- Holds a forward radar and a camera under a drone's nose.
- Both must look level in the hover, when the frame stands 15.5° nose up.
- Datum: midway between two M5 threads, 60 mm apart across the aircraft, in the flat underside of the front cross beam. The beam's front edge is 28 mm ahead.
- Radar: 170 g, 64 x 62 mm body, four M4 screws from the front on 74 x 44 mm.
- Camera: 60 g, 50 x 38 mm, below the radar, two M3 screws from behind, 24 mm apart.
- The opening in the nose cover is 124 mm wide.
- Landings reach 3 g, and rotor vibration is constant. The aim must not need setting by hand.
- Spray, dust, hose water.
- 1,500 a year.

The aim can be built into a single fold. The sheet has a 54 mm shelf under the beam and a face bent 105.5° from it, so the face stands upright when the frame is 15.5° nose up. Nothing is left to adjust.

At 3 g the two sensors weigh about 7 N. Some 60 mm from the screws, that makes 3 MPa in a 90 mm wide, 3 mm sheet. The thickness is there for stiffness under vibration, not strength. Alloy 5052-H32 takes the 4 mm bend radius and is anodised against the spray.

The face is 90 mm wide behind the radar, which leaves 17 mm a side in the nose opening. Below that it narrows to a 40 mm tongue for the camera. Four 5.4 mm holes take clinch nuts for the radar's screws, so they can be driven from the front alone. The camera has its own threads, so it needs only two 3.4 mm holes. Outline and holes are laser-cut together.

The model, in CadQuery:

```python
"""Radar bracket, built on its face: the front lies at Z = 0, Y points up in the hover and Z to the rear, and the bend starts at Y = 0.
The brief's datum, midway between the beam's threads, is at (0, -4.7, 50.3)."""

import cadquery as cq

HINGE_Y = (-291, 320)
HINGE_SKEW = 15.5
CLEAR = {3: 3.4, 4: 4.5, 5: 5.5, 6: 6.6}  # clearance holes
BRACKET_NUTS = [(x, -8) for x in (-30, 30)]
RADAR_Z, CAMERA_Z, BRACKET_T, BRACKET_R, BRACKET_Y, SHELF_L = -49, -106, 3, 4, -342, 54  # the face leans by HINGE_SKEW, the frame's nose-up angle in the hover, so that both look level there
RADAR_SCREWS, CAMERA_SCREWS = [(x, z) for x in (-37, 37) for z in (-22, 22)], (-12, 12)
CLINCH_HOLE = 5.4
BRACKET_HALF_W = 45


def symmetric(half):
    """An outline from its +X half."""
    return [*half, *((-x, *rest) for x, *rest in reversed(half))]


corners = symmetric([(20, CAMERA_Z - 12, 6), (20, RADAR_Z - 32, 4), (BRACKET_HALF_W, RADAR_Z - 32, 5), (BRACKET_HALF_W, 0, 0)])
sheet = cq.Workplane("XY").polyline([(x, y) for x, y, r in corners]).close().extrude(BRACKET_T)
for x, y, r in corners:
    if r:
        sheet = sheet.edges(cq.selectors.NearestToPointSelector((x, y, BRACKET_T / 2))).fillet(r)
sheet = (
    sheet.faces(">Z").workplane(origin=(0, 0, 0))
    .pushPoints([(x, RADAR_Z + z) for x, z in RADAR_SCREWS]).hole(CLINCH_HOLE)
    .pushPoints([(x, CAMERA_Z) for x in CAMERA_SCREWS]).hole(CLEAR[3])
)

angle = 90 + HINGE_SKEW
hinge_z = BRACKET_T + BRACKET_R
bend = (
    cq.Workplane("XZ")
    .rect(2 * BRACKET_HALF_W, 2 * BRACKET_T)
    .extrude(1)
    if False else
    cq.Workplane("XZ")
    .center(0, BRACKET_T / 2)
    .rect(2 * BRACKET_HALF_W, BRACKET_T)
    .revolve(angle, (0, hinge_z - BRACKET_T / 2), (1, hinge_z - BRACKET_T / 2))
)
leaf = (
    cq.Workplane("XY")
    .box(2 * BRACKET_HALF_W, SHELF_L, BRACKET_T, centered=(True, False, False))
    .faces(">Z").workplane(origin=(0, 0, 0))
    .pushPoints([(x, HINGE_Y[0] + y - BRACKET_Y) for x, y in BRACKET_NUTS]).hole(CLEAR[5])
    .rotate((0, 0, hinge_z), (1, 0, hinge_z), angle)
)

result = sheet.union(bend).union(leaf)
```
